Needed: the piece that holds a lamp's bracket to the pressure hull of an underwater vehicle, one each side, four a year.

Distances run outward from the hull axis, along the line to the lamp:
- Hull surface at 130 mm; the hull is 6061 aluminium and must stay unpierced.
- The bracket is an 8 mm plate square to the hull, 52 mm wide, starting at 145 mm. The lug meets its forward face.
- The bracket has two 6.6 mm holes at 160 mm, 14 mm to each side of the line.
- M6 × 25 screws pass through both pieces into self-locking nuts 7 mm high.
- The lamp's centre is at 209 mm.

A knock from ahead may push the lamp aft with 250 N. A damaged bracket must be replaceable without work on the hull. The place is always wet with seawater.

The lug stays on the hull and the bracket is the piece that gets replaced, so the lug is welded and has plain holes; a worn thread here would mean work on the hull. It is laser-cut from 8 mm 6061 plate, with one edge cut to the hull's radius.

Eight millimetres suits the screw: lug, bracket and nut add up to 23 of its 25 mm. The width matches the bracket's 52 mm, and the end at 172 mm leaves 12 mm beyond the hole centres.

The knock bends the plate across its thin direction. At the root, 250 N × 79 mm over 52 × 8² / 6 = 555 mm³ gives 36 MPa, against the 96 I allow beside a weld. The two 6.6 mm holes are drilled in a jig while the plate is loose, and the lug is anodised and coated with the hull.

CAD program (CadQuery, mm):

```python
"""Lamp lug."""

import math
import cadquery as cq

CLEAR = {3: 3.4, 4: 4.5, 5: 5.5, 6: 6.6, 8: 9}

SIDES = (-1, 1)  # one hole to each side of the line to the lamp
HULL_R = 130
LAMP_LUG_T = 8
LAMP_LUG_HALF = 26
LAMP_LUG_END = 172
LAMP_LUG_SCREW = (160, 14)
LAMP_LUG_HOLES = [(LAMP_LUG_SCREW[0], s * LAMP_LUG_SCREW[1]) for s in SIDES]

# where the lug's sides meet the hull
lug_root = math.sqrt(HULL_R**2 - LAMP_LUG_HALF**2)

lug = (
    cq.Workplane("XY")
    .moveTo(lug_root, -LAMP_LUG_HALF)
    .lineTo(LAMP_LUG_END, -LAMP_LUG_HALF)
    .lineTo(LAMP_LUG_END, LAMP_LUG_HALF)
    .lineTo(lug_root, LAMP_LUG_HALF)
    .threePointArc((HULL_R, 0), (lug_root, -LAMP_LUG_HALF))
    .close()
    .extrude(LAMP_LUG_T)
)
holes = cq.Workplane("XY").pushPoints(LAMP_LUG_HOLES).circle(CLEAR[6] / 2).extrude(LAMP_LUG_T)

result = lug.cut(holes)
```
